The top cover of an inspection robot is a thin plastic deck that floats over a metal equipment box. Six supports at the box's long edges carry it and hold it down.

Take the top face of the box's lid as height 0 and the lid's outer edge as distance 0:
- the deck's flat underside is at height 29, and the flat ends about 3 mm outside the edge;
- a spacer with an M4 thread ends 2 mm outside the edge, its axis horizontal and at height -15;
- at four of the six places the lid's edge is cut back at 45°, from 2 mm to one side of the support's middle and on across it.

Requirements:
- carry 300 N straight down, from someone leaning on the deck over one support;
- no screw may show on the deck;
- the deck lifts off once screws at the side are out, and its supports may come with it;
- outdoors, under cover; 1,200 a year.

The load should go straight down into the lid, and the screw should only hold the deck on. So the post stands on the lid's edge, with a leg that hangs down outside it.

The top is a 16 x 16 mm pad for bonding to the deck. It reaches from 15 mm inside the lid's edge to 1 mm outside, which keeps it on the flat. The foot reaches 10 mm over the lid: 300 N on 10 x 16 mm is 1.9 MPa. Where the lid is cut back, about 106 mm² remain and it is 2.8 MPa, still little for nylon.

The leg is 5 mm thick. Its inner face meets the spacer's end, and a 4.5 mm hole 15 mm below the lid takes the M4 screw from the side. Nothing shows on top.

PA12 printed from powder needs no mould. The profile is constant over its 16 mm width, so one piece fits both sides of the box.

CAD program (CadQuery, mm):

```python
"""Deck post."""

import cadquery as cq

CLEAR = {3: 3.4, 4: 4.5, 5: 5.5, 6: 6.6, 8: 8.4}
FOAM_GAP = 1
CHASSIS_Z = 122
CHASSIS_H = 131
TOP_T = 5
TOP_Z = CHASSIS_Z + CHASSIS_H + TOP_T
DECK_T = 5
DECK_FLAT = 447
BOX_H = 150
LID_T = 4
LID_Z = TOP_Z + BOX_H + FOAM_GAP + LID_T
POST_Z = 398
POST_LEG = 5


def make_deck_post():
    """It stands on the lid's edge; its leg, whose inner face lies at x = 0, is screwed to the box from the side.
    x points outward, with the lid's edge at x = -2; z is the height above the ground, with the lid's top at LID_Z = 413."""
    top, low = DECK_FLAT - DECK_T, POST_Z - 7
    post = (
        cq.Workplane("XZ")
        .polyline([(0, low), (POST_LEG, low), (POST_LEG, LID_Z + 8), (-1, top), (-17, top), (-12, LID_Z), (0, LID_Z)])
        .close()
        .extrude(8, both=True)
    )
    hole = cq.Workplane("YZ", origin=(0, 0, POST_Z)).circle(CLEAR[4] / 2).extrude(POST_LEG)
    return post.cut(hole)


result = make_deck_post()
```
